- Job: carry 630 A from a fixed terminal to the moving stem of a vacuum interrupter.
- Datum: the terminal's top face, on the stem's axis.
- Terminal: four M6 screws at (±26, ±20) mm, each pair under a clamping bar 15 mm wide and 60 mm long.
- Stem: M20, clamped between a 42 mm nut flange above and a 40 mm disc spring below. The upper clamping face is 36 mm above the datum with the contacts open.
- A 30 mm coil spring passes up through the terminal on the same axis.
- Motion: the stem rises 8 mm at each closing, and up to 10 mm as contacts wear; 25,000 operations.
- Room: 120 mm wide, 72 mm deep.
- Indoor air, at most 2.5 A/mm².
- 3,600 a year.

The conductor has to flex 8 mm without pushing the stem sideways. I bend it as a symmetrical loop, 106 mm wide and 36 mm high, with a round bow on each side, so the side forces cancel.

It is a pack of 24 copper foils of 0.1 mm. In the bows each foil bends by itself; a solid 2.4 mm band would see 24 times the bending strain. At the three clamped flats the pack is press-welded solid, so that the bolted joints do not settle foil by foil.

At 64 mm depth the two sides give 2 × 2.4 × 64 = 307 mm², or 2.05 A/mm². The upper flat has a 20.5 mm eye for the stem. The lower one is split by 6 mm and has a 34 mm hole, which leaves 2 mm round the spring. Fatigue life is still to be tested.

CAD program (CadQuery, mm):

```python
"""Shunt. A pack of foils bent to a loop; its middle and its two ends are press-welded solid, and in the bows each foil flexes by itself."""

import cadquery as cq

CLEAR = {3: 3.4, 4: 4.5, 5: 5.5, 6: 6.6, 8: 9, 10: 11, 12: 13}  # clearance holes
STEM_THREAD = 20
SHUNT_W, SHUNT_H, SHUNT_DEPTH = 106, 36, 64
FOILS, FOIL_T, LINK_HOLE, SHUNT_SPLIT = 24, 0.1, 34, 6
SHUNT_T = FOILS * FOIL_T
SHUNT_EYE = STEM_THREAD + 0.5
SHUNT_BAR_X = 26
SHUNT_SCREW_Y = 20
SHUNT_SCREWS = [(a * SHUNT_BAR_X, b * SHUNT_SCREW_Y) for a in (-1, 1) for b in (-1, 1)]


def circles(places, d, height):
    return cq.Workplane("XY").pushPoints(places).circle(d / 2).extrude(height)


shunt = (
    cq.Workplane("XZ", origin=(0, 0, SHUNT_H / 2))  # the foils are drawn as one band
    .slot2D(SHUNT_W, SHUNT_H)
    .slot2D(SHUNT_W - 2 * SHUNT_T, SHUNT_H - 2 * SHUNT_T)
    .extrude(SHUNT_DEPTH / 2, both=True)
    .cut(cq.Workplane("XY").box(SHUNT_SPLIT, SHUNT_DEPTH, SHUNT_H))
    .cut(circles([(0, 0)], SHUNT_EYE, SHUNT_H))
    .cut(circles([(0, 0)], LINK_HOLE, SHUNT_T))
    .cut(circles(SHUNT_SCREWS, CLEAR[6], SHUNT_T))
)

result = shunt
```
